A toy ray gun is made as two halves that close round a lamp and a clear lens. This is the half away from the grip, and the one on show. Datum: barrel axis above the grip; the seam is y = 0 and this half lies at −y. The barrel points to −z, with the whole gun turned 6.5° about y; sizes below are along the turned axis.

- Body outline at the seam (±x, z): 8.5, −27; 10.8, −13; 11.3, 7; 12.8, 8; 12.8, 21; 10, 27.5. Barrel radius 6.6 at z −25, 5.9 at z −55.
- Lower half: 2.6 × 8 mm tapping screws at z 17.5 and −15.5, in 5.6 mm sockets 1 mm deep.
- Lens: 8 mm round, with a 9.6 mm flange from z −30.9 to −29.5 and up to 0.5 mm of gate stub on its rim.
- Lamp: 5.8 mm flange, 1 mm thick, right behind the lens.
- The light should also show along the barrel.
- 100,000 a year.

Lens and lamp should need no glue, so the halves trap them by their flanges. The bore is 8.2 mm for the lens and steps out to a groove 10.6 mm across, which leaves room for the gate stub. Behind it comes a 5.9 mm seat for the lamp's flange, then a narrower passage for the leads.

A slot 4 mm wide and 16 mm long through the top of the barrel shows the lit lens. Seven fine grooves ring the barrel.

The body is an ABS shell 1.8 mm thick and 11 mm deep. Its sides lean by 7°, so it leaves the mould easily. Inside corners are rounded, by 0.9 mm where the sides meet the floor and 0.5 mm at the bosses; the upright corners between the sides are drawn sharp, where a knock can start a crack, and must be rounded by 0.9 mm too. The two screw bosses stand 1 mm past the seam and enter the lower half's sockets, which lines the halves up. Sight rail, side plates and knobs all rise toward −y, so a two-part mould forms them. The screws come from the other half and leave this face clean.

CAD program (CadQuery, mm):

```python
"""Gun top."""

import math
import cadquery as cq

WALL = 1.8
RIB_DRAFT = 0.6
FIT = 0.2  # play between mouldings that sit in one another
PILOT_D, BOSS_D = 2.2, 5.4
SPIGOT = 1.0  # each boss enters the end of its screw well
CORNER_R, ROOT_R = WALL / 2, 0.5  # inside corners between walls and floor, and at the roots of bosses
GATE_ROOM = 0.5  # left free for the vestige of a gate
GUN_TILT = 6.5
GUN_HALF_H = 11
GUN_PLAN = ((8.5, -27), (10.8, -13), (11.3, 7), (12.8, 8), (12.8, 21), (10, 27.5))
BARREL_R, BARREL_Z, BARREL_RINGS, BARREL_SLOT = (6.6, 5.9), (-25, -55), (-33, -36, -39, -42, -45, -48, -51), (4, -49, -33)
LENS_D, LENS_Z = 8, (-62.5, -29.5)
GUN_SCREWS = (17.5, -15.5)


def both_sides(half):
    """A whole outline from its half at positive u."""
    return [*half, *((-u, v) for u, v in half[::-1] if u)]


def inset(points, by):
    """An outline (counterclockwise) with each edge moved inward."""
    out = []
    for before, p, after in zip(points[-1:] + points, points, points[1:] + points[:1]):
        m, n = (cq.Vector(0, 0, 1).cross(cq.Vector(b) - cq.Vector(a)).normalized() for a, b in ((before, p), (p, after)))
        corner = cq.Vector(p) + (m + n) * (by / (1 + m.dot(n)))
        out.append((corner.x, corner.y))
    return out


def gun_block(outline, height, draft=7):
    """An outline drawn out towards -y, narrowing by the draft with its corners kept sharp."""
    end = inset(outline, height * math.tan(math.radians(draft)))
    base_sketch = cq.Sketch().polygon([*outline, outline[0]])
    end_sketch = cq.Sketch().polygon([*end, end[0]])
    return cq.Workplane("XZ").placeSketch(base_sketch, end_sketch.moved(cq.Location((0, 0, height)))).loft()


def peg(y, z, d, length, draft):
    """A round post or hole towards -y, narrowing by the draft (widening, if that is negative)."""
    r = d / 2
    return cq.Solid.makeCone(r, r - length * math.tan(math.radians(draft)), length, cq.Vector(0, y, z), cq.Vector(0, -1, 0))


def raised(sketch, height):
    """A drafted plate on top of the gun."""
    return cq.Workplane("XZ", origin=(0, top, 0)).placeSketch(sketch).extrude(height, taper=8)


def barrel_radius(z):
    (r0, r1), (z0, z1) = BARREL_R, BARREL_Z
    return r0 + (r1 - r0) * (z - z0) / (z1 - z0)


top = -GUN_HALF_H + 0.3

# half of the barrel, with its rings
(r0, r1), (z0, z1) = BARREL_R, BARREL_Z
grooves = [
    p
    for z in BARREL_RINGS
    for p in ((barrel_radius(z), z + 0.6), (barrel_radius(z) - 0.45, z), (barrel_radius(z), z - 0.6))
]
barrel = (
    cq.Workplane("XZ")
    .polyline([(0, z0), (r0, z0), *grooves, (r1, z1 + 0.4), (r1 - 0.8, z1), (0, z1)])
    .close()
    .revolve(180, (0, 0), (0, -1))
)
half = barrel.union(gun_block(both_sides(GUN_PLAN), GUN_HALF_H))

# sight rail, side plates and knobs
rail = cq.Sketch().push([(0, 8.25)]).rect(9.6, 19.5).reset().vertices().fillet(0.8)
side_plates = cq.Sketch().push([(8.5, 15), (-8.5, 15)]).rect(3.8, 12).reset().vertices().fillet(0.6)
long_knob = cq.Sketch().push([(0, -7)]).rect(3.6, 7).reset().vertices().fillet(1.2)
front_knob = cq.Sketch().polygon([(3.8, -24), (2.8, -19), (-2.8, -19), (-3.8, -24), (3.8, -24)]).vertices().fillet(0.6)
half = (
    half.union(raised(rail, 1.6))
    .union(raised(side_plates, 1.1))
    .union(raised(long_knob, 1.5))
    .union(peg(top, -15, 4.2, 1.2, 8))
    .union(raised(front_knob, 1.5))
    .union(cq.Workplane("XZ", origin=(0, top, -11.9)).rect(17.6, 1).extrude(0.8))
)
ribs = (
    cq.Workplane("XZ", origin=(0, top - 1.5, 0))
    .pushPoints([(0, z + 0.65) for z in (1, 3.7, 6.4, 9.1, 11.8, 14.5)])
    .rect(5.2, 1.3)
    .extrude(0.6)
)
half = half.union(ribs)

# room inside, around the screw bosses
room = (
    gun_block(inset(both_sides(GUN_PLAN), WALL), GUN_HALF_H - WALL)
    .faces("<Y")
    .edges()
    .fillet(CORNER_R)
)
for z in GUN_SCREWS:
    room = room.cut(peg(SPIGOT, z, BOSS_D, 10 + SPIGOT, -RIB_DRAFT))
roots = [e for w in room.faces("<Y").val().innerWires() for e in w.Edges()]
half = half.cut(room.newObject(roots).fillet(ROOT_R))

# seat of the lens with its flange, and of the lamp behind it
lens_r, lens_z = (LENS_D + FIT) / 2, LENS_Z[1]
groove = LENS_D / 2 + 0.8 + GATE_ROOM
bore = (
    cq.Workplane("XZ")
    .polyline([
        (0, BARREL_Z[1] - 2), (lens_r, BARREL_Z[1] - 2), (lens_r, lens_z - 1.6), (groove, lens_z - 1.6),
        (groove, lens_z + 0.1), (2.95, lens_z + 0.1), (2.95, lens_z + 1.3), (2.3, lens_z + 1.3),
        (2.3, lens_z + 7), (0, lens_z + 7),
    ])
    .close()
    .revolve(360, (0, 0), (0, 1))
)
half = half.cut(bore)

# spigots and pilot holes
spigots = (
    cq.Workplane("XZ", origin=(0, SPIGOT, 0))
    .pushPoints([(0, z) for z in GUN_SCREWS])
    .circle(BOSS_D / 2)
    .extrude(SPIGOT + 0.5)
)
half = half.union(spigots)
for z in GUN_SCREWS:
    half = half.cut(peg(SPIGOT + 0.1, z, PILOT_D, GUN_HALF_H - WALL + SPIGOT + 0.1, RIB_DRAFT))

slot_w, slot_z0, slot_z1 = BARREL_SLOT
barrel_slot = (
    cq.Workplane("XZ", origin=(0, -2, (slot_z0 + slot_z1) / 2))
    .rect(slot_w, slot_z1 - slot_z0)
    .extrude(7)
    .edges("|Y")
    .fillet(1.5)
)
half = half.cut(barrel_slot)

result = half.rotate((0, 0, 0), (0, 1, 0), GUN_TILT)
```
